An outer cover for the left knee joint of a walking exoskeleton. It keeps clothes and fingers off the housing and carries a snap-on cap. Datum: the knee axis, x outward.

- Housing: 69 mm round, with a flat top 30 mm wide and 34.5 mm above the axis. A rear cover meets this one at x = -6.
- Housing's lid: face at x = 21, with a 34 mm boss to x = 26.3; M3 threads 23 mm above and below the axis; four M3 cap-screw heads on a 62.5 mm circle, one 42° to the rear of the top and three 42°, 90° and 138° to the front of it.
- Upright rod: 20 mm, meeting the flat top with a 4 mm fillet.
- Shin arm: 20 mm wide, x = ±5.5, swinging from 1° past straight to 106° rearward.
- Cap: 72 mm across, seated at x = 26.8. Four barbs reach a radius of 34.6 mm, 14° above and below the front and rear, between x = 23.3 and 25.2. It must come off by fingernail.
- Loads: knocks only. 60 a year.

Grooves for the barbs and seats for the warning labels would need slides in a mould; the notch for the rod and the long opening for the arm would not, as both run out at the edge toward the rear cover. At 60 a year the cover is sintered from PA12 instead, which also gives a little in a knock.

The shell clears the housing by 0.3 mm and is 1.2 mm thick, so most of the cover is only 72 mm across. Its outer 7 mm thicken into a band 73.2 mm across, which leaves 2.6 mm of wall for the four barb grooves.

A 2 mm flange lies on the lid and is held by the two M3 screws. Four 6 mm holes let the lid's screw heads through. The arm's opening follows its whole sweep with 0.5 mm to spare, and the rod passes a 26 mm notch. A shallow notch in the rim, 10 mm long, admits a fingernail under the cap. At the front a narrow slit runs in from the rear cover's edge, parallel to the knee axis.

The cover does not keep fingers out of the arm's opening. This is 12 mm wide, which admits a fingertip, and the arm closes to 0.5 mm from its ends; the knee motor drives it with up to 41 Nm, or 1.1 kN at a radius of 36 mm. A fixed wall cannot shut the arm's way, so the cover carries two yellow hand-crushing warning labels, 12 mm square. One is at the rear, on the 13.8 mm of shell between opening and band, where a helper sees it; the other is at the front, which faces up at a wearer who sits. Each is stuck, with an adhesive for rough plastics, into a seat 12.4 mm square and 0.3 mm deep, so that clothes don't catch its edges; 0.9 mm of wall is left under it. The labels only warn, and the wearer's instructions must repeat them.

CAD program (FreeCAD, mm):

```python
"""Left drum."""

import FreeCAD as App
import Part
from FreeCAD import Vector
from math import atan2, cos, degrees, radians, sin

KNEE_RANGE = (0, 105)
OVERRUN = 1
ROD_D = 20
PRINT_GAP = 0.3
END_GAP = 0.5
CLEAR = {3: 3.4, 4: 4.5, 5: 5.5, 6: 6.6}
WALL = 2
DRUM_D = 72
DRUM_X = (-17, 26.8)
DRUM_BAND, DRUM_SLIT = (0.6, 7), (168, 1.2, 13)  # the band under the cap: height, width; the slit in front: angle, width, end
CASE_D = 69
CASE_X = (-15.5, 17)
CASE_FLOOR = -6
ROOF_HALF = 15
ROOT_NOTCH = 26
LID_T = 4
LID_BOSS = 34
LID_PCD = 62.5
LID_ANGLES = (-42, 42, 90, 138)
DRUM_PCD = 46
SLOT_HALF = -CASE_FLOOR
X_AXIS = Vector(1, 0, 0)


def polar(r, angle):
    return r * cos(radians(angle)), r * sin(radians(angle))


def bore(shape, x, places, d, depth):
    """Drill from the plane at x toward -X, at places given by y and z."""
    for y, z in places:
        shape = shape.cut(Part.makeCylinder(d / 2, depth, Vector(x - depth, y, z), X_AXIS))
    return shape


def block(x, length, r, height, width, angle):
    """A box along X from x, centred on radius r at that angle from +Y toward +Z."""
    box = Part.makeBox(length, height, width, Vector(x, r - height / 2, -width / 2))
    return box.rotated(Vector(0, 0, 0), X_AXIS, angle)


def arm_sweep(x, margin=0.0):
    """What the shin arm sweeps from stop to stop, seen along the knee axis."""
    a, b, half = KNEE_RANGE[0] - OVERRUN - 90, KNEE_RANGE[1] + OVERRUN - 90, ROD_D / 2 + margin
    edge = lambda angle, side, r: Vector(x, *polar(r, angle)) + Vector(0, *polar(half, angle + 90 * side))
    points = [Vector(x, 0, 0), edge(a, -1, 0), edge(a, -1, DRUM_D), Vector(x, *polar(DRUM_D, (a + b) / 2)), edge(b, 1, DRUM_D), edge(b, 1, 0)]
    return Part.Face(Part.makePolygon(points + points[:1]))


def lid_holes(angles):
    return [polar(LID_PCD / 2, 90 + a) for a in angles]


def case_outline(x, d):
    """A round with two shoulders that run up to the flat under the upright rod."""
    corner = (ROOF_HALF * d / CASE_D, d / 2)
    side = [polar(d / 2, 90 - 2 * degrees(atan2(*corner))), corner]
    points = [Vector(x, y, z) for y, z in side] + [Vector(x, -y, z) for y, z in side[::-1]]
    roof = Part.makePolygon(points)
    arc = Part.Arc(points[-1], Vector(x, 0, -d / 2), points[0]).toShape()
    return Part.Face(Part.Wire(roof.Edges + [arc]))


DRUM_SCREWS = [(0, -DRUM_PCD / 2), (0, DRUM_PCD / 2)]


def rod_notch(width):
    """Seen along the rod: its way through a cover, open toward the leg."""
    r = width / 2
    return Part.Face(Part.Wire([
        Part.LineSegment(Vector(-ROD_D, -r, 0), Vector(0, -r, 0)).toShape(),
        Part.Arc(Vector(0, -r, 0), Vector(r, 0, 0), Vector(0, r, 0)).toShape(),
        Part.LineSegment(Vector(0, r, 0), Vector(-ROD_D, r, 0)).toShape(),
        Part.Arc(Vector(-ROD_D, r, 0), Vector(-ROD_D - r, 0, 0), Vector(-ROD_D, -r, 0)).toShape(),
    ]))


SNAP_R = 34
SNAP_BARB = 0.6
SNAP_LIP = 2.1
PRY_NOTCH, PRY_AT = (10, 1.5), -33  # for a fingernail under the knee cap
LABEL_SEAT, LABEL_AT = (12.4, 0.3), (0, 190)  # for two hand-crushing warning labels, 12 square: side and depth; angles from the rear upward
SNAP_AT = 14
BARB_ARC = 8
DRUM_FLANGE = (CASE_X[1] + LID_T, CASE_X[1] + LID_T + WALL)


def slit_drum(shape):
    angle, width, end = DRUM_SLIT
    return shape.cut(block(DRUM_X[0], end - DRUM_X[0], DRUM_D / 2, 2 * WALL, width, angle))


def make_left_drum():
    inner, seam, rim, step = CASE_D / 2 + PRINT_GAP, PRINT_GAP - SLOT_HALF, DRUM_D / 2 + DRUM_BAND[0], DRUM_X[1] - DRUM_BAND[1]
    profile = [(step, inner), (step, rim), (DRUM_X[1], rim), (DRUM_X[1], SNAP_R), (DRUM_FLANGE[1], SNAP_R), (DRUM_FLANGE[1], LID_BOSS / 2 + 0.5), (DRUM_FLANGE[0], LID_BOSS / 2 + 0.5), (DRUM_FLANGE[0], inner)]
    points = [Vector(x, r, 0) for x, r in profile]
    drum = Part.Face(Part.makePolygon(points + points[:1])).revolve(Vector(0, 0, 0), X_AXIS, 360)
    drum = drum.fuse(case_outline(seam, DRUM_D).extrude(X_AXIS * (step - seam))).removeSplitter()
    drum = drum.cut(case_outline(seam, 2 * inner).extrude(X_AXIS * (CASE_X[1] + PRINT_GAP - seam)))
    drum = bore(drum, DRUM_FLANGE[0], [(0, 0)], 2 * inner, LID_T).removeSplitter()
    drum = slit_drum(drum)
    drum = drum.cut(arm_sweep(-SLOT_HALF, END_GAP).extrude(X_AXIS * (2 * SLOT_HALF)))
    drum = drum.cut(rod_notch(ROOT_NOTCH).extrude(Vector(0, 0, DRUM_D)))
    drum = bore(drum, DRUM_X[1], lid_holes(LID_ANGLES), 6, DRUM_X[1] - DRUM_FLANGE[0])
    drum = bore(drum, DRUM_X[1], DRUM_SCREWS, CLEAR[3], 10)
    for half in (0, 180):
        for s in (-1, 1):
            drum = drum.cut(block(DRUM_FLANGE[1], SNAP_LIP, SNAP_R, 2 * (SNAP_BARB + PRINT_GAP), SNAP_R * radians(BARB_ARC) + 2 * END_GAP, half + s * SNAP_AT))
    width, depth = PRY_NOTCH
    drum = drum.cut(block(DRUM_X[1] - depth, depth, DRUM_D / 2, 8, width, PRY_AT))
    side, depth = LABEL_SEAT
    x = (SLOT_HALF + step - side) / 2  # midway between opening and band
    core = Part.makeCylinder(DRUM_D / 2 - depth, side + 2, Vector(x - 1, 0, 0), X_AXIS)
    for angle in LABEL_AT:
        drum = drum.cut(block(x, side, DRUM_D / 2, side, side, angle).cut(core))
    return drum.removeSplitter()


result = make_left_drum()
Part.show(result)
```
